Under each rear arm of a drone hangs a radio rod, at the same place where a speed controller is clamped on top. One part is to close the clamp from below and carry the rod; 2,000 a year.

Datum: the axis of the arm tube, 50 mm in diameter, at the clamp's middle.
- Four M4 × 50 screws at ±22 mm along and ±33 mm across come up from below, past the upper clamp half, into the controller. Its threads begin 33 mm above the axis and are 10 mm deep.
- The upper half ends 0.5 mm above the axis.
- The rod has an M8 stud, 16 mm long, and weighs 25 g. It hangs 183 mm down, 22 mm inboard of the middle, where the tube has a 14 mm hole for its lead.
- Vibration, spray and washing; rods get knocked off and replaced.

With the screws' length given, their heads must sit 8 mm below the axis: 41 mm of grip then leaves 9 mm in the controller's thread. So a boss round each hole reaches that far down from the ears, which are only 3.5 mm thick.

Between them a half shell, 3.5 mm thick and 66 mm long, wraps the tube. It stops 0.5 mm short of the axis, which leaves a 1 mm slit to the upper half, and the screws grip the tube instead of closing plastic on plastic. Two ribs, 3 mm wide and 2.5 mm high, run round the shell and stiffen it.

The rod gets a 15 mm boss that ends 17 mm below the tube's surface, so its stud stops 1 mm short of the tube. The boss is cored, 6.3 mm wide at the mouth and 5.7 mm at the tube, then drilled out to 6.8 mm and tapped M8. Glass-filled nylon, PA6-GF30, is stiff enough to hold the clamping and takes the thread directly.

The model, in FreeCAD:

```python
"""Antenna cap, drawn upside down: z points down from the tube's axis at the clamp's middle, and x outboard.

SADDLE_X and ROD_X count from the motor at the arm's end."""

import math
import FreeCAD as App
import Part
from FreeCAD import Vector

TUBE_D = 50
SADDLE_X = -224
SADDLE_CAP_L = 66
SADDLE_SCREWS = [(x, y) for x in (-22, 22) for y in (-33, 33)]
CLAMP_SLIT, CLAMP_WALL, CLAMP_EAR_H, CLAMP_BOSS_D = 1, 3.5, 8, 10.5
CAP_RIB_X, CAP_RIB_W, CAP_RIB_H = (-10, 10), 3, 2.5
ROD_X = -246
ROD_STUD = 16


def tan(degrees):
    return math.tan(math.radians(degrees))


def oblong(w, h, z, r=0, x=0):
    a, b = w / 2, h / 2
    if not r:
        corners = [Vector(x - a, -b, z), Vector(x + a, -b, z), Vector(x + a, b, z), Vector(x - a, b, z)]
        return Part.makePolygon(corners + corners[:1])
    m = r * (1 - math.sqrt(0.5))
    arcs = [
        Part.Arc(Vector(x - a, -b + r, z), Vector(x - a + m, -b + m, z), Vector(x - a + r, -b, z)),
        Part.Arc(Vector(x + a - r, -b, z), Vector(x + a - m, -b + m, z), Vector(x + a, -b + r, z)),
        Part.Arc(Vector(x + a, b - r, z), Vector(x + a - m, b - m, z), Vector(x + a - r, b, z)),
        Part.Arc(Vector(x - a + r, b, z), Vector(x - a + m, b - m, z), Vector(x - a, b - r, z)),
    ]
    edges = []
    for arc, following in zip(arcs, arcs[1:] + arcs[:1]):
        edges += [arc.toShape(), Part.LineSegment(arc.EndPoint, following.StartPoint).toShape()]
    return Part.Wire(edges)


def prism(w, h, start, end, draft, r=0, x=0):
    """An oblong drawn out from start to end; it narrows toward the end."""
    by = (end - start) * tan(draft)
    far = oblong(w - 2 * by, h - 2 * by, end, r and r - by, x)
    return Part.makeLoft([oblong(w, h, start, r, x), far], True, True)


def rod_along_x(d, length):
    rod = Part.makeCylinder(d / 2, length, Vector(0, 0, -length / 2))
    return rod.rotated(Vector(0, 0, 0), Vector(0, 1, 0), 90)


def post(x, y, z0, z1, d, draft):
    return Part.makeCone(d / 2, d / 2 - (z1 - z0) * tan(draft), z1 - z0, Vector(x, y, z0))


CORED_M4 = 4.3


def clamp_half(bore, length, screws, height):
    """Half a tube clamp along x, with a boss for each screw; it stands half a slit over the tube's axis."""
    reach, foot = max(y for x, y in screws) + CLAMP_BOSS_D / 2 + 1, CLAMP_SLIT / 2
    body = rod_along_x(bore + 2 * CLAMP_WALL, 2 * length)
    body = body.fuse(Part.makeBox(2 * length, 2 * reach + 2, foot + CLAMP_WALL, Vector(-length, -reach - 1, 0)))
    body = body.common(prism(length, 2 * reach, foot, bore, 1, r=4)).removeSplitter()
    body = body.fuse([post(x, y, foot, height, CLAMP_BOSS_D + 1, 1) for x, y in screws])
    body = body.cut([rod_along_x(bore, 2 * length)] + [post(x, y, 0, height, CORED_M4, -0.6) for x, y in screws])
    return body.removeSplitter()


ROD_BOSS_Z = TUBE_D / 2 + ROD_STUD + 1


def saddle_cap_moulding():
    """Two ribs run round it; it has a boss for the rod antenna."""
    r = TUBE_D / 2 + CLAMP_WALL
    cap = clamp_half(TUBE_D, SADDLE_CAP_L, SADDLE_SCREWS, CLAMP_EAR_H)
    hoop = rod_along_x(2 * (r + CAP_RIB_H), SADDLE_CAP_L).cut(rod_along_x(2 * r - 1, SADDLE_CAP_L))
    ribs = [hoop.common(prism(CAP_RIB_W, 3 * r, CLAMP_WALL, 2 * r, 0.6, x=x)) for x in CAP_RIB_X]
    boss = post(ROD_X - SADDLE_X, 0, TUBE_D / 2 + 1, ROD_BOSS_Z, 15, 2)
    return cap.fuse(ribs + [boss]).removeSplitter()


# M8 thread for the rod antenna, right through the boss
antenna_hole = Part.makeCylinder(8 / 2, ROD_STUD + 3, Vector(ROD_X - SADDLE_X, 0, ROD_BOSS_Z), Vector(0, 0, -1))

result = saddle_cap_moulding().cut(antenna_hole).removeSplitter()
Part.show(result)
```
